An oven's wall heater is a pad of layers, 320 × 100 mm with 3 mm corner radii. We need its outermost layer, which separates the live wire from an earthed steel plate pressed on top.

- Quantity: 4,000 a year.
- Datum: the pad's centre, with x along its length.
- M4 studs from the oven wall pass through on the centreline at x = -138, -120, -40, 40 and 120 mm. Each has a flange on the wall, 9 mm across and 1 mm high. The layers below have 10 mm holes there.
- Two live terminal tags, 4 mm along x by 0.75 mm, stand up through this layer at x = -151 mm, 4.5 mm each side of the centreline.
- Live metal below comes within 11 mm of the centreline at the studs and within 6 mm of the pad's edges.
- 220 V mains; the wire runs at about 400 °C.
- The layer stays under clamping pressure.

At 400 °C, next to mains voltage, polymer films are out. Mica sheet insulates there and bears the clamping pressure. A thickness of 0.5 mm is enough: mica withstands more than 10 kV/mm, so the layer holds over 5 kV against a 220 V supply.

The outline follows the pad, 320 × 100 mm with 3 mm corners, so the sheet overlaps the live metal by at least 6 mm at the edges.

Five 10 mm holes match those in the layers below, and the finished pad drops over the studs' 9 mm flanges with 0.5 mm to spare all round. At this layer, above the flanges, that leaves 3 mm of air round each thread. From a hole's edge to the nearest wire there is still about 6 mm of mica.

Two windows of 5.5 × 3.5 mm let the tags through with 0.75 mm to spare at each end and 1.4 mm on each flat side. A web of 5.5 mm remains between them.

The piece is flat with plain cut-outs, so a steel-rule die cuts it in one stroke.

The model, in CadQuery:

```python
"""Short outer mica."""

import cadquery as cq

STUD_FLANGE_D = 9
PAD_W = 100
SHORT_PAD = 320
PAD_STUDS = 4
PAD_HOLE = STUD_FLANGE_D + 1
MICA_T = 0.5
MICA_R = 3
TAG_IN = 9
TAG_Y = 4.5
TAG_WINDOW = (5.5, 3.5)
CAP_STUD_IN = 22


def plate_studs(length):
    return [((k + 0.5) * length / PAD_STUDS - length / 2, 0) for k in range(PAD_STUDS)]


def mica(length, t):
    return (
        cq.Workplane("XY")
        .box(length, PAD_W, t, centered=(True, True, False))
        .edges("|Z")
        .fillet(MICA_R)
        .faces(">Z")
        .workplane(origin=(0, 0, 0))
        .pushPoints([*plate_studs(length), (CAP_STUD_IN - length / 2, 0)])
        .hole(PAD_HOLE)
    )


length = SHORT_PAD

tag_windows = (
    cq.Workplane("XY")
    .pushPoints([(TAG_IN - length / 2, s * TAG_Y) for s in (-1, 1)])
    .rect(*TAG_WINDOW)
    .extrude(MICA_T)
    .edges("|Z")
    .fillet(MICA_T)
)

result = mica(length, MICA_T).cut(tag_windows)
```
